This soft cover stops the moving pressure plate of a bar clamp from marking the work. Heights are from the plate's front face.

- Plate: a steel disc 29 mm across and 4 mm thick, edges rounded by 0.3 mm, with an 18 mm hub behind it.
- The screw's boss comes to within 12.5 mm of the plate's front face when drawn back.
- Force: 3 kN, and up to 4.6 kN at full hand effort; mean pressure on the work at most 6 MPa at 3 kN.
- The cover goes on by a push from the front and stays on when the plate is pulled back from sticky work.
- Glue should peel off it; temperatures are 5 to 40 °C.
- A year's need is 10,000, plus spares.

I choose HDPE because dried glue peels off it and it stretches enough to snap over steel. The disc backs the face, so 3 kN spreads over 660 mm² at 4.5 MPa; at 4.6 kN it is 7 MPa. A floor 2.5 mm thick is enough in plain compression.

The cap is a shallow cup, 33.5 mm across and 9 mm high. Its rim ends 6.5 mm behind the disc's front face, well clear of the boss. The bore is 29.2 mm at the disc's back edge, which leaves 0.1 mm a side.

A bead reaches 0.5 mm inside the disc's edge all round and holds the cap on. Both its sides slope: the outer one spreads the cap over the disc, and the inner one, at 40°, lets the bead strip off the mould's core without a slide. Outside and bore draft by 1°, and the front edge is rounded by 1 mm so that it doesn't print a ring in soft timber.

The part in CadQuery (millimetres):

```python
"""Swivel cap. z from the working face. The bead snaps behind the swivel plate's rim."""

from math import radians, tan
import cadquery as cq

DISC_D = 29
DISC_T = 4
CAP_D, CAP_H, CAP_FLOOR = 33.5, 9, 2.5
CAP_PLAY, BARB, BARB_LAND, BARB_FLANK = 0.1, 0.5, 0.4, 40  # the flank lets the bead strip off the mould's core
MOULD_DRAFT = 1

bore, bead, seat = DISC_D / 2 + CAP_PLAY, DISC_D / 2 - BARB, CAP_FLOOR + DISC_T
slope, crest = tan(radians(MOULD_DRAFT)), seat + (bore - bead) / tan(radians(BARB_FLANK))

cap = (
    cq.Workplane("XZ")
    .polyline([
        (0, 0), (CAP_D / 2 - CAP_H * slope, 0), (CAP_D / 2, CAP_H), (bore, CAP_H), (bead, crest + BARB_LAND),
        (bead, crest), (bore, seat), (bore - DISC_T * slope, CAP_FLOOR), (0, CAP_FLOOR),
    ])
    .close()
    .revolve(360, (0, 0, 0), (0, 1, 0))
    .faces("<Z").edges().fillet(1)
)

result = cap
```
